- The last piece of a robot arm: tools bolt to its front, and it houses the tool's circuit board and socket.
- Datum: its rear face, at the Ø75 wrist; plus is toward the tool.
- Front: ISO 9409-1-50-4-M6, face at +31, with a Ø63 × 6 boss, Ø31.5 recess, four M6 on Ø50 at 45° and a Ø6 dowel hole at 90°. Two more M6 lie on Ø63 at 0 and 180°, at +25.
- Rear: a turned collar, Ø66.92, enters to +11 and is held by eight M2.5 screws on Ø56.
- Board: 45 × 22 mm, two M2 screws 39 mm apart, standing off from +22.5.
- Socket: M8 × 1 thread, radial at 90°, centre at +16, seating 43 mm from the axis.
- Loads: 49 N payload at the front face, and 34 N m about the axis.
- Visible, handled, dry indoors.
- 600 a year.

The socket seats 43 mm out while the wrist has a radius of 37.5 mm, so the outline is not round. I mill the flange from a block of 6061-T6 in three set-ups, front, rear and the socket's side, and anodise it against wear from tool changes.

The body is a Ø75 disc, 25 mm thick, with a bulge 27 mm wide on the dowel's side. The bulge is blended at R4.5 and trimmed flat for the socket. In front stands the standard boss. Two notches in its rim give access to the outer M6 threads.

From the rear, a Ø67 bore centres the collar. Beyond it a Ø50 pocket runs to 22.5 mm for the board and leaves a 2.5 mm floor under the recess. The four tool threads are 10 mm deep, but boss and floor together give only 8.5 mm there, so Ø11 bosses stand in the pocket around them and leave 2.5 mm of metal round each M6. The socket's hole breaks into the same pocket, and its wires go straight to the board.

The model, in build123d:

```python
"""Tool flange."""

import math
from types import SimpleNamespace as Sizes
from build123d import *

FLANGE_DISTANCE = 97
RS = 37.5
J6_SEAM = -66
LEAD_IN = 0.4
TOOL_FACE = FLANGE_DISTANCE + J6_SEAM  # the body is flush with the wrist
BOSS_R, BOSS_H, PILOT_R, TOOL_BOLT_R, NOTCH_R = 31.5, 6, 15.75, 25, 4
BULGE_R, BULGE_W, BULGE_BLEND, SOCKET_FLAT, SOCKET_FLAT_FROM, SOCKET_Z = 44.75, 27, 4.5, 43, 9, 16
BOSS_EDGE, BODY_EDGE = 1, 0.5
WINDOW, WINDOW_AT, WINDOW_DEPTH = (17, 6.5, 2.2), -23, 1
COLLAR_R = 33.5
COLLAR_DEPTH = 11
COLLAR_SCREW_R = 28
TOOL_POCKET_R, TOOL_POCKET_END, TOOL_BOSS_R = 25, 22.5, 5.5
TOOL_BOARD_SCREW = 19.5
COLLAR_ANGLES, TOOL_BOLT_ANGLES = tuple(22.5 + 45 * k for k in range(8)), (45, 135, 225, 315)
PITCH = {2: 0.4, 2.5: 0.45, 3: 0.5, 4: 0.7, 6: 1, 8: 1}
FLIP = Rot(180, 0, 0)
UP = (Align.CENTER, Align.CENTER, Align.MIN)


def chamfered(corners):
    """A turned profile (r, z); a third number chamfers that corner."""
    out = []
    for k, (r, z, *size) in enumerate(corners):
        for other in (corners[k - 1], corners[(k + 1) % len(corners)]) if size else ():
            share = size[0] / math.dist((r, z), other[:2])
            out.append((r + (other[0] - r) * share, z + (other[1] - z) * share))
        if not size:
            out.append((r, z))
    return list(dict.fromkeys(out))


def section(corners):
    return Face(Wire.make_polygon([(r, 0, z) for r, z in chamfered(corners)]))


def turned(corners):
    return Solid.revolve(section(corners), 360, Axis.Z)


def around(r, angles, z):
    return [Rot(0, 0, a) * Pos(r, 0, z) for a in angles]


def radial(r, angles, z):
    return [place * Rot(0, 90, 0) for place in around(r, angles, z)]


def flipped(places):
    return [place * FLIP for place in places]


def plain(places, d, depth, sink=0, ream=False, blind=False):
    """Holes that enter against the z of their places."""
    return [Sizes(place=p, d=d, depth=depth, sink=sink, ream=ream, blind=blind, tap=0, thread=0) for p in places]


def tapped(places, screw, thread, blind=True, depth=0):
    return [Sizes(place=p, d=screw - PITCH[screw], depth=depth or thread + 2 * PITCH[screw] * blind, sink=0, ream=False, blind=blind, tap=screw, thread=thread) for p in places]


def drilled(holes):
    """What the holes take away."""
    tools = []
    for h in holes:
        r, end = h.d / 2, -h.depth - (0 if h.blind else 0.4)
        if h.tap:
            wall = [(h.tap / 2, 0.2), (h.tap / 2, -h.thread), (r, -h.thread), (r, end)] if h.blind else [(h.tap / 2, 0.2), (h.tap / 2, end)]
        else:
            wall = [(h.sink / 2 + 0.2, 0.2), (r, r - h.sink / 2), (r, end)] if h.sink else [(r, 0.2), (r, end)]
        point = 0.6 * r if h.blind and not h.ream else 0
        tools.append(h.place * turned([(0, 0.2), *wall, (0, end - point)]))
    return tools


def bore(r, mouth, end):
    """A bore with a lead-in at its mouth."""
    lead = math.copysign(LEAD_IN, end - mouth)
    return turned([(0, mouth - lead), (r + 2 * LEAD_IN, mouth - lead), (r, mouth + lead), (r, end), (0, end)])


def tool_outline():
    """The body, flush with the wrist, and the connector's bulge toward +y."""
    with BuildSketch() as outline:
        Circle(BULGE_R)
        Rectangle(BULGE_W, 2 * BULGE_R, align=(Align.CENTER, Align.MIN), mode=Mode.INTERSECT)
        fillet(outline.vertices().group_by(Axis.Y)[-1], BULGE_BLEND)
        Circle(RS)
        fillet([v for v in outline.vertices() if v.Y > 0 and abs(abs(v.X) - BULGE_W / 2) < 0.01 and abs(math.hypot(v.X, v.Y) - RS) < 0.01], BULGE_BLEND)
    return outline.sketch


def tool_pocket():
    """The board's room, between the bosses of the four tool threads."""
    with BuildSketch() as pocket:
        Circle(TOOL_POCKET_R)
        with Locations(around(TOOL_BOLT_R, TOOL_BOLT_ANGLES, 0)):
            Circle(TOOL_BOSS_R, mode=Mode.SUBTRACT)
        fillet([v for v in pocket.vertices() if abs(v.Y) > 1], 4.5)
    return pocket.sketch


def tool_flange_holes():
    """From the tool's side, from the wrist's side, and radial."""
    return (tapped(around(TOOL_BOLT_R, TOOL_BOLT_ANGLES, TOOL_FACE) + around(BOSS_R, (0, 180), TOOL_FACE - BOSS_H), 6, 10)
            + plain(around(TOOL_BOLT_R, [90], TOOL_FACE), 6, 6, ream=True, blind=True),
            tapped(flipped(around(COLLAR_SCREW_R, COLLAR_ANGLES, COLLAR_DEPTH)), 2.5, 6) + tapped(flipped(around(TOOL_BOARD_SCREW, (0, 180), TOOL_POCKET_END)), 2, 4.6),
            tapped(radial(SOCKET_FLAT, [90], SOCKET_Z), 8, 8, depth=SOCKET_FLAT - TOOL_POCKET_R + 0.5))


body = TOOL_FACE - BOSS_H
with BuildPart() as flange:
    extrude(tool_outline(), body)
    with Locations((0, SOCKET_FLAT + 2, SOCKET_FLAT_FROM)):
        Box(2 * BULGE_W, 4, 20, align=UP, mode=Mode.SUBTRACT)
    ends = flange.edges().group_by(Axis.Z)
    chamfer(ends[0] + ends[-1], BODY_EDGE)
    revolve(section([(PILOT_R, body), (BOSS_R, body), (BOSS_R, TOOL_FACE, BOSS_EDGE), (PILOT_R, TOOL_FACE, BOSS_EDGE)]), Axis.Z)
    with Locations(around(BOSS_R, (0, 180), TOOL_FACE)):
        CounterSinkHole(NOTCH_R, NOTCH_R + BOSS_EDGE, BOSS_H, 90)
    add(bore(COLLAR_R, 0, COLLAR_DEPTH), mode=Mode.SUBTRACT)
    extrude(tool_pocket(), TOOL_POCKET_END, mode=Mode.SUBTRACT)
    with BuildSketch(Plane((0, WINDOW_AT, TOOL_FACE))):
        RectangleRounded(*WINDOW)
    extrude(amount=-WINDOW_DEPTH, mode=Mode.SUBTRACT)
    for hole in drilled(sum(tool_flange_holes(), [])):
        add(hole, mode=Mode.SUBTRACT)

result = flange.part
```
